Hung under the front of a robot's top deck, a 72 g depth camera must look forward with a clear view, and its 4 mm lead must stay off the spinning lidar below. Heights are taken from the deck's underside and x rearward from a line 1.4 mm behind the deck's front edge: the camera, 90 x 25 x 25 mm and half-round at both ends as seen from the front, lies from x 7 to 32 mm with its centre 19 mm down, and has two M3 threads in its back, 45 mm apart. Two M4 deck screws, with their nuts under the bracket beside the camera's round ends, stand at x 6.5 mm, 45 mm either side of centre, and the lidar's top is 62.5 mm down; one bracket a year is enough, for indoor use.

The camera's threads are in its back, so the bracket is an angle: a plate under the deck and a wall behind the camera. Both are 5 mm thick and 105 mm wide, stiff enough for 72 g. The camera hangs 1.5 mm below the plate. The plate ends 7 mm ahead of the lens face, so the view stays open to about 60 degrees upward.

The wall is 28 mm deep, with rounded lower corners, and has two 3.4 mm holes for the camera's screws.

Two lugs, 12 mm wide, reach 44 mm down behind the camera. A slot near each end takes a cable tie, which holds the lead against the lug's tip, about 14 mm above the lidar.

PETG is printed with the deck face down, so the wall and lugs grow straight up without support. The plate also has a 15 x 72 mm window.

The model, in build123d:

```python
"""Camera bracket."""

from build123d import *

LEFT, RIGHT = -1, 1
SIDES = (LEFT, RIGHT)
CUT = Mode.SUBTRACT
CLEAR = {3: 3.4, 4: 4.5, 5: 5.5}
LOW_Z, DECK_GAP = 52, 103.5  # upper face of the lower deck; clear gap
UNDER_Z = LOW_Z + DECK_GAP
CAMERA = (90, 25, 25)
CAMERA_X = -144
CAMERA_Z = 136.5
CAMERA_PITCH = 45
BRACKET_X, BRACKET_W, BRACKET_T, BRACKET_DROP, BRACKET_SCREW = -151, 105, 5, 28, (-144.5, 45)
BRACKET_WINDOW = (13, 28, 36)  # above the camera: from and to behind its front edge, half width
BRACKET_HOLES = [(BRACKET_SCREW[0], s * BRACKET_SCREW[1]) for s in SIDES]
LUG_YS, BRACKET_LUG, BRACKET_EYE = (-22, 22), (12, 44), (3.5, 2, 3)  # lugs behind the camera for its lead: width, drop; the tie's slot: width, height, bar


def block(x0, x1, y0, y1, z0, z1, mode=Mode.ADD):
    """A box between its faces, in the part that is being built."""
    add(Solid.make_box(x1 - x0, y1 - y0, z1 - z0, Plane((x0, y0, z0))), mode=mode)


def bore(d, depth, at, along, mode=CUT):
    """A round hole from a point along a direction, in the part that is being built."""
    add(Solid.make_cylinder(d / 2, depth, Plane(at, z_dir=along)), mode=mode)


back = CAMERA_X + CAMERA[2] - BRACKET_X
with BuildPart() as bracket:
    with BuildSketch(Plane.YZ.offset(back)) as wall:
        Rectangle(BRACKET_W, BRACKET_DROP, align=(Align.CENTER, Align.MAX))
        fillet(wall.vertices().group_by(Axis.Y)[0], 2 * BRACKET_T)
    extrude(amount=BRACKET_T)
    with BuildSketch(Plane.YZ.offset(back)):
        with Locations(*[(y, 0) for y in LUG_YS]):
            Rectangle(*BRACKET_LUG, align=(Align.CENTER, Align.MAX))
        with Locations(*[(y, BRACKET_EYE[2] - BRACKET_LUG[1]) for y in LUG_YS]):
            Rectangle(*BRACKET_EYE[:2], align=(Align.CENTER, Align.MIN), mode=CUT)
    extrude(amount=BRACKET_T)
    block(0, back, -BRACKET_W / 2, BRACKET_W / 2, -BRACKET_T, 0)
    block(*BRACKET_WINDOW[:2], -BRACKET_WINDOW[2], BRACKET_WINDOW[2], -BRACKET_T, 0, CUT)
    for x, y in BRACKET_HOLES:
        bore(CLEAR[4], BRACKET_T, (x - BRACKET_X, y, 0), (0, 0, -1))
    for s in SIDES:
        bore(CLEAR[3], BRACKET_T, (back, s * CAMERA_PITCH / 2, CAMERA_Z - UNDER_Z), (1, 0, 0))

result = bracket.part
```
